Close the front of a robot's camera box with a frame for the lens glass. The box's mouth is 48 mm wide and 37.5 mm high inside.

Measure back from the mouth's front edge and up from its floor. The lens looks out on the middle line, 18 mm up. Its barrel is 33 mm across, ends 5 mm back and needs a free view of 27 mm. The glass is a disc 33 x 2 mm. Two M3 screws come up through the 2.5 mm floor, 8 mm back and 19.5 mm to each side.

The joint must keep out splashes and dew, yet a workshop must be able to open it again. The camera inside reaches 60 °C on a hot day. There is no load beyond handling and light knocks. We need 100 a year.

Heat rules the material: at 60 °C a PETG frame would be near softening, so I print this one in ASA, lying on its face.

It is a plate 4 mm thick that sits inside the mouth, flush with the edge, with 0.3 mm of play at sides and top. All round its front a 1.2 mm chamfer forms a groove with the box. A bead of polyurethane fills it and seals the joint; a knife cuts it out again.

The glass goes in from behind, into a seat 33.6 mm across and 2.3 mm deep, bedded in sealant. A lip covers 2 mm of its rim and leaves an opening of 29 mm, wider than the 27 mm that the lens needs. The glass ends 1.3 mm ahead of the barrel.

Two feet, 6 mm high, reach back along the floor in the corners, clear of the round barrel. They hold brass inserts for the screws from below, so no screw shows in front.

The part in FreeCAD (millimetres):

```python
"""Bezel. X points out of the mouth and Z up; the mouth's front edge lies at x = 77 and its floor at z = 13."""

import FreeCAD as App
import Part
from FreeCAD import Vector

X = Vector(1, 0, 0)
Z = Vector(0, 0, 1)
SIDES = (1, -1)  # left, right
INSERT_D = 4
GAP = 0.3
HEAD_FRONT = 77
HEAD_FLOOR = 10.5
HEAD_TOP = 53
HEAD_HALF = 26.5
HEAD_WALL = 2.5
LENS_Z = 31
BEZEL_T = 4
BEZEL_SCREW = (69, 19.5)
GLASS_D, GLASS_T, BEZEL_BEAD = 33, 2, 1.2


def block(x, y, z):
    """A box between two values on each axis."""
    return Part.makeBox(abs(x[1] - x[0]), abs(y[1] - y[0]), abs(z[1] - z[0]), Vector(min(x), min(y), min(z)))


def bore(shape, at, along, d, depth):
    return shape.cut(Part.makeCylinder(d / 2, depth, Vector(*at), along))


BEZEL_HALF = HEAD_HALF - HEAD_WALL - GAP


def bezel_plate():
    plate = block((HEAD_FRONT - BEZEL_T, HEAD_FRONT), (-BEZEL_HALF, BEZEL_HALF), (HEAD_FLOOR + HEAD_WALL, HEAD_TOP - HEAD_WALL - GAP))
    front_edges = [e for e in plate.Edges if abs(e.CenterOfMass.x - HEAD_FRONT) < 1e-4]
    return plate.makeChamfer(BEZEL_BEAD, front_edges)


low, back = HEAD_FLOOR + HEAD_WALL, HEAD_FRONT - BEZEL_T
bezel = bezel_plate()
for side in SIDES:
    lug = block((BEZEL_SCREW[0] - 4.5, back), (side * (BEZEL_SCREW[1] - 4), side * BEZEL_HALF), (low, low + 6))
    bezel = bezel.fuse(lug).removeSplitter()
    bezel = bore(bezel, (BEZEL_SCREW[0], side * BEZEL_SCREW[1], low), Z, INSERT_D, 6)
bezel = bore(bezel, (back, 0, LENS_Z), X, GLASS_D - 4, BEZEL_T)
bezel = bore(bezel, (back, 0, LENS_Z), X, GLASS_D + 0.6, GLASS_T + GAP)

result = bezel
Part.show(result)
```
